A cable chain follows a moving arm, and its moving end needs a support on the arm's end face. Heights count from the underside of the arm's foot, lengths from the first of two M5 threads in that face.

The threads are 32.5 mm apart and 7.5 mm up. There the face is 13.5 mm high, and it ends 38.5 mm along. The chain's end fitting must rest 28 mm up, with its centreline 37 mm out from the face; it is 63.5 mm wide. It takes two M4 screws at 87.5 mm along, 12 mm either side of its centreline. The chain pulls at the fitting's pin, 114.5 mm along and 42 mm up. Three cable tie mounts with M3 screws go at 62.5 mm along, on the centreline and 16 mm either side. All five screws are driven from above.

Allow 20 N for chain and cables in any direction. Nothing may hang below the foot, where the axis's table lies. The place is indoors, with glue drips. We build 500 a year and will pay for no press tool.

An angle of 2 mm stainless 304 does this: one leg against the arm, one shelf under the chain. Laser cutting and bending need no tool of their own, and the steel needs no paint.

The shelf's top is 28 mm up and reaches 69 mm out, just past the chain's outer side at 68.75 mm. The bracket is 115 mm long. Its upright leg stops 1 mm above the foot's underside. The corner is made as two bends with a short slope between them.

Two millimetres is too little for a useful thread, so the five screws go into nuts pressed in from below, in holes of 5.4 mm for M4 and 4.2 mm for M3. They are the hardened stainless type made for stainless sheet; ordinary ones are too soft to press into 304. The M5 screws pass through 5.5 mm holes.

With 20 N downward at 37 mm the bend sees 740 N mm. Counting only 50 mm of its length, that is 22 MPa.

A pull away from the arm is worse, as the pin stands far past the threads. It tips the bracket about its near end, 9.5 mm before the first thread, and leaves 20 x 124 / 42 = 59 N to be held at the second M5 screw. From the shelf's middle down to that screw is 19.5 mm, which makes 1150 N mm in the leg; the pin's 15 mm above the shelf's middle adds 300. On 30 mm of leg, 1450 N mm is 73 MPa, about a third of what 304 bears before it yields, so the sheet is chosen for stiffness and handling. The leg also pries on its lower edge, 6.5 mm below the screw, which adds 1450 / 6.5 = 223 N. The screw then bears 282 N, and an M5 bears thousands.

CAD program (FreeCAD, mm):

```python
"""X chain bracket. Carries the X chain's moving end.

The arm's end face is X = -59, with -X outward; the first M5 thread is at Y = 222.5, with +Y along; the foot's underside is Z = 75.
"""

import FreeCAD as App
import Part
from FreeCAD import Vector

CLEARANCE = {2.5: 2.9, 3: 3.4, 4: 4.5, 5: 5.5, 6: 6.6}
CLINCH = {3: (4.2, 6.3, 1.5), 4: (5.4, 7.9, 2)}  # self-clinching nuts: shank and hole, body, height
TABLE_TOP = 12

X_SLIDE = dict(top=63, home=201)
ARM_Z = X_SLIDE["top"] + TABLE_TOP
ARM_FROM = -59
ARM_PORTS, ARM_PORT_Z = (21.5, 54), 7.5
CHAIN_H = 28
CHAIN_SCREW = (27, 12)  # back from the end fitting's pin, and to each side
X_CHAIN = dict(moving=(337, 117), across=-96)
TIE_PITCH = 16
TIE_BACK = 52
SHEET_T = 2
X_BRACKET = dict(start=213, end=328, out=-128, knee=4.5, bottom=76)


def folded(line, thickness, radius):
    """The section of a bent sheet along the corners of its middle line."""
    ways = [(q - p).normalize() for p, q in zip(line, line[1:])]
    normals = [Vector(0, 1, 0).cross(way) for way in ways]  # toward the inside of the bends
    bends = []
    for corner, before, after in zip(line[1:-1], normals, normals[1:]):
        inward = (before + after).normalize()
        centre = corner + inward * ((radius + thickness / 2) / inward.dot(before))
        bends.append((centre, (before, inward, after)))

    edges, starts, ends = [], [], []
    for r, shift in ((radius, thickness / 2), (radius + thickness, -thickness / 2)):
        point = line[0] + normals[0] * shift
        starts.append(point)
        for centre, directions in bends:
            first, middle, last = [centre - n * r for n in directions]
            edges.append(Part.LineSegment(point, first).toShape())
            edges.append(Part.Arc(first, middle, last).toShape())
            point = last
        ends.append(line[-1] + normals[-1] * shift)
        edges.append(Part.LineSegment(point, ends[-1]).toShape())
    edges.append(Part.LineSegment(*starts).toShape())
    edges.append(Part.LineSegment(*ends).toShape())
    return Part.Face(Part.Wire(Part.sortEdges(edges)[0]))


def chain_screws(c, end):
    """An end fitting's two screws, along the chain and across it."""
    return [(end[0] - CHAIN_SCREW[0], c["across"] + side * CHAIN_SCREW[1]) for side in (-1, 1)]


def tie_places(c, end):
    return [(end[0] - TIE_BACK, c["across"] + k * TIE_PITCH) for k in (-1, 0, 1)]


def chain_nuts(c):
    """Under a chain's moving end: (thread, x, y)."""
    return [(d, across, along)
            for d, places in ((4, chain_screws(c, c["moving"])), (3, tie_places(c, c["moving"])))
            for along, across in places]


def x_bracket_line():
    b, top, side = X_BRACKET, X_CHAIN["moving"][1] - CHAIN_H / 2 - SHEET_T / 2, ARM_FROM - SHEET_T / 2
    corners = [(b["out"], top), (side - b["knee"], top), (side, top - b["knee"]), (side, b["bottom"])]
    return [Vector(x, b["start"], z) for x, z in corners]


b, top = X_BRACKET, X_CHAIN["moving"][1] - CHAIN_H / 2
part = folded(x_bracket_line(), SHEET_T, SHEET_T).extrude(Vector(0, b["end"] - b["start"], 0))

holes = []
for y in ARM_PORTS:
    place = Vector(ARM_FROM, X_SLIDE["home"] + y, ARM_Z + ARM_PORT_Z)
    holes.append(Part.makeCylinder(CLEARANCE[5] / 2, SHEET_T, place, Vector(-1, 0, 0)))
for d, x, y in chain_nuts(X_CHAIN):
    holes.append(Part.makeCylinder(CLINCH[d][0] / 2, SHEET_T, Vector(x, y, top), Vector(0, 0, -1)))

result = part.cut(holes)
Part.show(result)
```
